- Two battery packs of 250 kg each are lowered side by side into a loader's rear carrier. This part keeps them apart and stiffens the floor under them.
- Datum: x from the middle, y forward, z up.
- Packs: facing sides at x = ±8, from y = 82 to 690.
- Floor: top at z = 76. It overhangs backward from an upright bulkhead whose rear face is at y = 700 and which, in the middle, ends at z = 470.
- Four M10 bolt heads sit on the bulkhead at x = ±17, z = 165 and 195, and need a spanner.
- Wiring fills the space behind y = 80.
- The machine drives over rubble.
- 40 a year.

The floor hangs out from the bulkhead, so the divider is shaped as a bracket: 394 mm high at the bulkhead, 90 mm at the rear. It is 8 mm S235, laser cut and welded to floor and bulkhead, and leaves each pack 4 mm.

A large window leaves a frame. Even if the divider alone carried both packs, 4.9 kN × 314 mm = 1.54 kN m would put 4.8 kN in a top member of about 47 × 8 mm, 320 mm above the lower one. That is 13 MPa, so there is ample room for bumps.

A notch 25 mm deep and 70 mm high in the front edge gives the spanner access to the four bolt heads. The top front corner stops at z = 470 with the bulkhead. The sloping top edge has rounded corners, so a pack that comes down crooked slides off it.

The model, in CadQuery:

```python
"""Pack divider."""

import cadquery as cq


def both(half, centre=0):
    return centre - half, centre + half


CARRIER_Z = (68, 76)
BULKHEAD_Y = (700, 712)
NUT_Z = 180
PACK_Y = 386
DIVIDER_T = 8
BATTERY = (180, 295, 400)  # L16 case
TRAY_L = 2 * BATTERY[1] + 18
HOOK_ROOM_Z = 470


def plate(*corners):
    """A polygon, DIVIDER_T thick about x = 0; a corner's third number is its radius."""
    body = (
        cq.Workplane("YZ")
        .polyline([corner[:2] for corner in corners])
        .close()
        .extrude(DIVIDER_T / 2, both=True)
    )
    for y, z, r in (corner for corner in corners if len(corner) > 2):
        body = body.edges(cq.selectors.NearestToPointSelector((0, y, z))).fillet(r)
    return body


TRAY_Y = both(TRAY_L / 2, PACK_Y)


def make_pack_divider():
    """Gives each pack a well of its own, and stiffens the floor."""
    rear, front, foot = TRAY_Y[0], BULKHEAD_Y[0], CARRIER_Z[1]
    divider = plate(
        (rear, foot),
        (front, foot),
        (front, NUT_Z - 35),
        (front - 25, NUT_Z - 35, 10),
        (front - 25, NUT_Z + 35, 10),
        (front, NUT_Z + 35),
        (front, HOOK_ROOM_Z),
        (front - 60, HOOK_ROOM_Z, 30),
        (rear, foot + 90, 30),
    )
    window = plate(
        (rear + 70, foot + 50, 12),
        (front - 70, foot + 50, 25),
        (front - 70, HOOK_ROOM_Z - 60, 25),
        (rear + 70, foot + 80, 12),
    )
    return divider.cut(window)


result = make_pack_divider()
```
